A camera and two lamps look out sideways through the wall of a tube that keeps them dry at 100 m depth, where the water presses with 1.0 MPa. Design that tube; 36 a year.

Two metal caps close it. Their flat shoulders are 220 mm apart and bear on its ends. From each shoulder a spigot reaches 14 mm inward, 54.8 mm across. It carries two 51 × 2 mm O-rings in grooves with a 51.8 mm root, starting 2.5 and 8 mm from the shoulder. The caps are pushed in by hand, and the O-rings must not be cut.

Inside, the camera's carrier needs a clear circle of 50 mm. Outside, four rods along the tube leave a circle of 68 mm. The water is fresh or salt, from 2 to 30 °C.

The wall itself is the window, so the tube is clear cast acrylic: 63.5 mm outside and 54 mm inside, between the carrier's circle and the rods. As a long tube it buckles at 2 × 3000 / 0.86 × (4.75 / 58.75)³ = 3.7 MPa, 3.7 times the pressure.

The bore of cast tube strays by more than the O-rings bear. Each end is therefore bored to 55 mm for 15 mm, just past the spigot. The O-rings have 1.6 mm of room there, a squeeze of 20%. Apart from the lead-in at the mouth, this is the thinnest wall, 4.25 mm, and its inner face sees 2 × 31.75² / (31.75² − 27.5²) = 8 MPa.

A taper from 56.2 mm over the first 1.5 mm leads the O-rings in, and ends before the first groove. The ends are faced square to 220 mm, so that the caps' shoulders bear all round.

CAD program (build123d, mm):

```python
"""Pod tube."""

from build123d import *

LEAD_IN = 0.5
SPAN = 230  # over the flanges of the two caps, whose shoulders bear on the tube
POD_D, POD_BORE, POD_FLANGE = 63.5, 54, 5
POD_LENGTH = SPAN - 2 * POD_FLANGE
POD_SEAT_D, POD_SEAT_L = 55, 15  # bored, since cast tube strays by more than the O-rings bear


def rounded(corners, plane=Plane.XY):
    """A polygon through (u, v), each corner rounded by its third number if it has one."""
    with BuildSketch(plane) as sketch:
        Polygon(*[corner[:2] for corner in corners], align=None)
        for u, v, radius in (corner for corner in corners if len(corner) == 3):
            fillet(sketch.vertices().sort_by_distance((u, v, 0))[0], radius)
    return sketch.sketch


def half_section(points):
    """Half the section of a round piece, as (diameter, z), ready to revolve about Z."""
    return rounded([(d / 2, *rest) for d, *rest in points], Plane.XZ)


POD_MOUTH = [(POD_SEAT_D + 1.2, 0), (POD_SEAT_D, 1.5), (POD_SEAT_D, POD_SEAT_L), (POD_BORE, POD_SEAT_L + LEAD_IN)]  # the O-rings' lead-in and seat

with BuildPart() as tube:
    revolve(half_section([(POD_D, 0), (POD_D, POD_LENGTH), *[(d, POD_LENGTH - z) for d, z in POD_MOUTH], *reversed(POD_MOUTH)]), Axis.Z)

result = tube.part
```
